- Floor and both sides of a stackable battery box for dry rooms; 3,000 a year.
- Datum, in mm: x from the middle, y back from the front panel's face, z up from the underside.
- Inside stand 86 kg of cells in a frame 437 wide. Its divider has tabs 30 x 1.5 at x ±8.25, y 123.8 to 643.8, every 130.
- Front panel, 2 thick, 440 x 250: M4 at x ±208, z 12, 104 and 238, and at x ±69, z 12.
- Rear wall: outer face at y 735.
- Lid on z 250: M4 at x ±207.5, y 11.5 to 685.5, every 168.5.
- Feet, 28 across, drop 10 deep at x ±197, y 65.5 and 712. M6 foot screws below. Posts carry the stack.
- Four sunk handles, y 186 and 626, z 123: body 94 x 57, M4 at 100 x 66, 340 N at most. Their pins, 99 long and 20.3 higher, mustn't slip out.
- Rack ears and stack clamps: nine 4 mm holes in each side, between y 12 and 372, z 33 and 225.

The frame sets the width: 437 mm plus two walls of 1.5 mm makes 440 mm. At 3,000 a year dies wouldn't pay, so I laser-cut DC01 sheet and fold floor, walls and rims from one piece. That leaves no seam along the bottom edges, where the cells' weight passes into the walls.

The rims are 23 mm wide and take the lid's clinch nuts. Flanges 18 mm wide at the sides and a 20 mm lip below take the panel's nuts, set back 2 mm so that the panel ends flush. The rims widen round the 31 mm socket holes, which give a foot 1.5 mm of play all round; the rear holes run out square into their corners.

Each handle opening is 95 x 58 mm, 0.5 mm clear of the handle's body. A notch across it is 100 mm long, so its ends shut in the 99 mm pin. Ten floor slots, 2 mm wide, locate the divider's tabs, which are welded from below. The whole is powder coated, except for the M5 weld bush on the floor at x 140, y 57: it takes the case's earth lead and is masked.

The part in CadQuery (millimetres):

```python
"""Case body. Floor, sides, rims with the stacking sockets, and the flanges for the panel."""

import math
import cadquery as cq

SIDES = (-1, 1)
THIN = 1.5
MEDIUM = 2
SOFT_BEND = 1
RELIEF = 1.5
CLEAR = {3: 3.4, 4: 4.5, 5: 5.5, 6: 6.6, 8: 9}  # clearance holes by thread
CLINCH = {3: (4.2, 6.3, 1.5), 4: (5.4, 7.9, 2), 5: (6.4, 8.7, 2)}  # hole, body, height
WIDTH, LENGTH, HEIGHT = 440, 735, 250
RIM = 23
RIM_X = WIDTH / 2 - RIM
FRONT_FLANGE, FRONT_LIP = 18, 20
LIP_X = WIDTH / 2 - FRONT_FLANGE - 0.5
REAR_FLANGE_X = 178
LID_SCREWS_SIDE = [(s * 207.5, 11.5 + 168.5 * k) for s in SIDES for k in range(5)]
SPARE_HOLE = 4  # for rack ears and stack clamps
SIDE_HOLES = [(27, 33), (12, 97), (12, 153), (27, 217), (353, 42), (372, 42), (372, 126), (372, 177), (372, 225)]
SOCKET_Y = (65.5, LENGTH - RIM)
SOCKETS = [(s * RIM_X, y) for s in SIDES for y in SOCKET_Y]
SOCKET_D = 31
FRONT_LOBE = 21.5
CELL_T = 71.7
CELLS = 8
END_LINER = 3
PAD_GAP = 2
CELL_PITCH = CELL_T + PAD_GAP
ROW_L = CELLS * CELL_PITCH - PAD_GAP
BAY_FRONT = 87
BAY_L = ROW_L + 2 * END_LINER
DIVIDER_W = 18
TAB_L, TAB_PLAY, TABS = 30, 0.5, [BAY_L / 2 + 130 * k for k in range(-2, 3)]  # welded from under the floor
HANDLE_Y, HANDLE_Z = (186, 626), 123
DISH_SCREWS = (100, 66)
POCKET_L = 90
POCKET_W = 53
POCKET_R = 1.4
CAST_WALL = 2
CAST_DRAFT = 2
CAST_R = 1
DISH_PLAY = 0.5
BAIL_T = 6
BAIL_SWING = 90 + CAST_DRAFT
PIVOT_L = 99
PIVOT_BOSS = (8.5, 8.5)
PIVOT_UP = POCKET_W / 2 - BAIL_T * math.tan(math.radians(BAIL_SWING / 2))  # swung out, the bail's face lies on the pocket's upper wall
PANEL_T = MEDIUM
PANEL_SCREWS_SIDE = [(s * 208, z) for s in SIDES for z in (12, 104, HEIGHT - 12)]
PANEL_SCREWS_LOW = [(s * 69, 12) for s in SIDES]


def bent(plane, foot, leg, length, t=THIN, bend=SOFT_BEND):
    """Sheet t thick, bent square around the plane's origin, with its foot along x and its leg along y."""
    outer = (bend + 1) * t
    return (
        cq.Workplane(plane)
        .moveTo(foot, 0)
        .lineTo(outer, 0)
        .tangentArcPoint((0, outer), relative=False)
        .lineTo(0, leg)
        .lineTo(t, leg)
        .lineTo(t, outer)
        .tangentArcPoint((outer, t), relative=False)
        .lineTo(foot, t)
        .close()
        .extrude(length)
    )


zone = 2 * THIN
root = PANEL_T + zone
low = (True, False, False)

# floor, sides and rims
body = (
    cq.Workplane("XY", origin=(0, PANEL_T, 0))
    .box(WIDTH, LENGTH - PANEL_T, HEIGHT, centered=low)
    .edges("|Y")
    .fillet((SOFT_BEND + 1) * THIN)
)
inside = (
    cq.Workplane("XY", origin=(0, PANEL_T, THIN))
    .box(WIDTH - 2 * THIN, LENGTH - PANEL_T, HEIGHT - 2 * THIN, centered=low)
    .edges("|Y")
    .fillet(SOFT_BEND * THIN)
)
body = body.cut(inside)

opening = (
    cq.Sketch()
    .push([(0, SOCKET_Y[1] / 2)])
    .rect(2 * RIM_X, SOCKET_Y[1])
    .push([(s * RIM_X, SOCKET_Y[0]) for s in SIDES])
    .circle(FRONT_LOBE, mode="s")
    .push([(s * RIM_X, SOCKET_Y[1]) for s in SIDES])
    .circle(RIM, mode="s")
    .push(SOCKETS)
    .circle(SOCKET_D / 2)
    .push([(0, (SOCKET_Y[1] + LENGTH) / 2)])
    .rect(2 * REAR_FLANGE_X, LENGTH - SOCKET_Y[1])
    # the rear sockets run out square into the corner
    .push([(s * (RIM_X + SOCKET_D / 4), SOCKET_Y[1] + SOCKET_D / 4) for s in SIDES])
    .rect(SOCKET_D / 2, SOCKET_D / 2)
    .push(LID_SCREWS_SIDE)
    .circle(CLINCH[4][0] / 2)
    .clean()
)
body = body.cut(cq.Workplane("XY", origin=(0, 0, HEIGHT)).placeSketch(opening).extrude(-THIN))

# room for the front bends and their reliefs
room = (
    cq.Workplane("XY")
    .box(WIDTH, root, HEIGHT, centered=low)
    .cut(cq.Workplane("XY", origin=(0, 0, HEIGHT - zone)).box(WIDTH - 2 * zone, root, zone, centered=low))
)
body = body.cut(room)

# front flanges and lip
flange = bent(
    cq.Plane(origin=(WIDTH / 2, PANEL_T, zone + RELIEF), xDir=(0, 1, 0), normal=(0, 0, 1)),
    zone + 1,
    FRONT_FLANGE,
    HEIGHT - 2 * (zone + RELIEF),
)
lip = bent(
    cq.Plane(origin=(-LIP_X, PANEL_T, 0), xDir=(0, 1, 0), normal=(1, 0, 0)),
    zone + 1,
    FRONT_LIP,
    2 * LIP_X,
)
body = body.union(flange).union(flange.mirror("YZ")).union(lip)
body = body.cut(
    cq.Workplane("XZ", origin=(0, PANEL_T, 0))
    .pushPoints(PANEL_SCREWS_SIDE + PANEL_SCREWS_LOW)
    .circle(CLINCH[4][0] / 2)
    .extrude(-THIN)
)

# handles and spare holes, through both sides
margin = CAST_WALL + DISH_PLAY
side = cq.Workplane("YZ", origin=(-WIDTH / 2, 0, 0))
pockets = (
    side.pushPoints([(y, HANDLE_Z) for y in HANDLE_Y])
    .rect(POCKET_L + 2 * margin, POCKET_W + 2 * margin)
    .extrude(WIDTH)
    .edges("|X")
    .fillet(POCKET_R + margin)
)
notches = (  # these notches shut the handle's pin in at both ends
    side.pushPoints([(y, HANDLE_Z + PIVOT_UP) for y in HANDLE_Y])
    .rect(PIVOT_L + 2 * DISH_PLAY, PIVOT_BOSS[0] + 2 * DISH_PLAY)
    .extrude(WIDTH)
    .edges("|X")
    .fillet(CAST_R)
)
dish_screws = [
    (y + i * DISH_SCREWS[0] / 2, HANDLE_Z + j * DISH_SCREWS[1] / 2) for y in HANDLE_Y for i in SIDES for j in SIDES
]
body = (
    body.cut(pockets)
    .cut(notches)
    .cut(side.pushPoints(dish_screws).circle(CLINCH[4][0] / 2).extrude(WIDTH))
    .cut(side.pushPoints(SIDE_HOLES).circle(SPARE_HOLE / 2).extrude(WIDTH))
)

# floor holes and divider slots
floor = cq.Workplane("XY")
tabs = [(s * (DIVIDER_W - THIN) / 2, BAY_FRONT + y) for s in SIDES for y in TABS]
body = body.cut(floor.pushPoints(SOCKETS).circle(CLEAR[6] / 2).extrude(THIN)).cut(
    floor.pushPoints(tabs).slot2D(TAB_L + THIN + TAB_PLAY, THIN + TAB_PLAY, 90).extrude(THIN)
)

result = body
```
